When a tracked manipulator lifts, it stands on four hydraulic legs, and a beam at each end of the chassis brings their force into two long channels. Each leg pushes up with as much as 29 kN, 512 from the centreline and 110 fore or aft of the beam's own middle. The leg's post bears against one side of the beam, from 472 to 542 out; the channels, 160 high with webs 228 out and flanges to 293, butt against the other. The deck lies on top of beam and channels alike, and side plates stand 1,084 apart at the ends. The machine works in wet roadways. At two per machine, 120 are needed a year.

The legs load this beam in two ways. Bending from leg to the channel's web is 29 × 0.28 = 8.1 kN m, and the 110 offset twists it with 29 × 0.11 = 3.2 kN m. The twist decides for a closed section.

I use S355 hollow section, 160 × 80 × 6, sawn to 1,084 so that it fills the space between the side plates. Its height equals the channels', so one flat deck lies on both. Bending gives about 78 MPa, and the twist adds a shear of 3.2 kN m / (2 × 74 × 154 × 6) = 23 MPa. Both are low for S355.

The side plates close the ends, so an 8 mm hole in the middle of the underside vents the tube during welding and drains it afterwards.

The model, in build123d:

```python
"""Cross member. It lies along z, with the machine's centreline at z = 0; y is up."""

from math import dist
from build123d import *

DECK_W = 1100
SKIN_T = 8
INSIDE_Y = DECK_W / 2 - SKIN_T
FRAME_H = 160
MEMBER_W = 80
MEMBER_WALL = 6


def disc(d, x=0, y=0):
    with BuildSketch() as sketch:
        with Locations((x, y)):
            Circle(d / 2)
    return sketch.sketch


def hollow_section(w, h, wall, r):
    with BuildSketch() as sketch:
        RectangleRounded(w, h, r)
        RectangleRounded(w - 2 * wall, h - 2 * wall, r - wall, mode=Mode.SUBTRACT)
    return sketch.sketch


def round_bar(d, start, end, mode=Mode.ADD):
    extrude(Plane(start, z_dir=Vector(end) - Vector(start)) * disc(d), dist(start, end), mode=mode)


def drill(d, start, end):
    round_bar(d, start, end, Mode.SUBTRACT)


with BuildPart() as member:
    extrude(hollow_section(MEMBER_W, FRAME_H, MEMBER_WALL, 2 * MEMBER_WALL), INSIDE_Y, both=True)
    drill(8, (0, -FRAME_H / 2, 0), (0, 0, 0))  # vent and drain

result = member.part
```
